- Hangs the gear motor of a grinder's cross feed under the saddle's flat ceiling.
- Datum: the motor shaft's axis at the motor's front face. The ceiling is 88 mm above.
- Motor: 90 mm square, centred 18 mm above the shaft, with four M6 threads on a 104 mm circle about that centre. A boss of 34 mm round the shaft stands out 4 mm. With its pulley it weighs 4.6 kg, with its centre of mass about 90 mm behind the face.
- A toothed belt 15 mm wide runs sideways, its middle 21 mm in front of the face. Its pulley is 34 mm across and ends 31 mm in front at the rim.
- The belt needs 3 mm of adjustment either way. It pulls with 1.9 N m/14.3 mm = 133 N.
- Room: 34 mm below the shaft, 63 mm in front of the face. Tools come from below.
- Oil mist, some coolant. 200 a year.

The motor needs an upright face and the ceiling a level one, so a single bend in a plate joins them. I take 6 mm S235, laser cut, bent and zinc plated.

The plate is 96 mm wide, 3 mm more than the motor at each side, and ends 29 mm below the shaft. A 36 mm hole clears the boss. The motor's screws have button heads 3.3 mm high, because the belt passes over one of them; 4 mm remain between.

The upper leg reaches 56 mm forward. Two M8 screws go up through it, 35 mm to each side and 40 mm in front of the motor's face. There a key reaches them from below, past the front of the belt. Their slots are 15 x 9 mm, which gives the 3 mm either way for tensioning the belt.

The slots leave the weakest section, 66 mm wide. The motor's weight bends it with 45 N x 130 mm/396 mm³ = 15 MPa.

The model, in FreeCAD:

```python
"""Cross motor plate. The origin is on the shaft's axis at the motor's front face; Y points up, Z forward from the motor."""

import math
import FreeCAD as App
import Part
from FreeCAD import Vector

X, Y, Z = Vector(1, 0, 0), Vector(0, 1, 0), Vector(0, 0, 1)
CLEARANCE = {6: 6.6}  # ISO 273 medium


def polar(r, degrees):
    return r * math.cos(math.radians(degrees)), r * math.sin(math.radians(degrees))


def ring_of(d, count, start=0):
    return [polar(d / 2, start + 360 * k / count) for k in range(count)]


def both(size):
    return -size, size


APRON_CEILING = 150
CROSS_Z = 62
CROSS_MOTOR_OFF, MOTOR_PLATE_T = 18, 6


def folded(x, start, top, height, t, r):
    """The section at x of a bent sheet with inside radius r."""
    y, z = top - t - r, t + r  # centre of the bend

    def bend(radius, degrees):
        u, v = polar(radius, degrees)
        return Vector(x, y + u, z + v)

    return Part.Face(Part.Wire([
        Part.LineSegment(Vector(x, start, 0), Vector(x, y, 0)).toShape(),
        Part.Arc(Vector(x, y, 0), bend(r + t, -45), Vector(x, top, z)).toShape(),
        Part.LineSegment(Vector(x, top, z), Vector(x, top, height)).toShape(),
        Part.LineSegment(Vector(x, top, height), Vector(x, top - t, height)).toShape(),
        Part.LineSegment(Vector(x, top - t, height), Vector(x, top - t, z)).toShape(),
        Part.Arc(Vector(x, top - t, z), bend(r, -45), Vector(x, y, t)).toShape(),
        Part.LineSegment(Vector(x, y, t), Vector(x, start, t)).toShape(),
        Part.LineSegment(Vector(x, start, t), Vector(x, start, 0)).toShape(),
    ]))


def slot(x, y, z, length, width, depth):
    """A slot along X, centred at x and z, that runs from y along Y."""
    r = width / 2
    u0, u1 = x - length / 2 + r, x + length / 2 - r
    a, b = Vector(u0, y, z - r), Vector(u1, y, z - r)
    c, d = Vector(u1, y, z + r), Vector(u0, y, z + r)
    wire = Part.Wire([
        Part.LineSegment(a, b).toShape(),
        Part.Arc(b, Vector(u1 + r, y, z), c).toShape(),
        Part.LineSegment(c, d).toShape(),
        Part.Arc(d, Vector(u0 - r, y, z), a).toShape(),
    ])
    return Part.Face(wire).extrude(Y * depth)


top = APRON_CEILING - CROSS_Z
plate = folded(-48, CROSS_MOTOR_OFF - 47, top, 56, MOTOR_PLATE_T, 8).extrude(X * 96)

cuts = [Part.makeCylinder(36 / 2, MOTOR_PLATE_T)]
for x, y in ring_of(104, 4, 45):
    cuts.append(Part.makeCylinder(CLEARANCE[6] / 2, MOTOR_PLATE_T, Vector(x, y + CROSS_MOTOR_OFF, 0), Z))
for x in both(35):
    cuts.append(slot(x, top - MOTOR_PLATE_T, 40, 15, 9, MOTOR_PLATE_T))  # slots tension the belt

result = plate.cut(cuts)
Part.show(result)
```
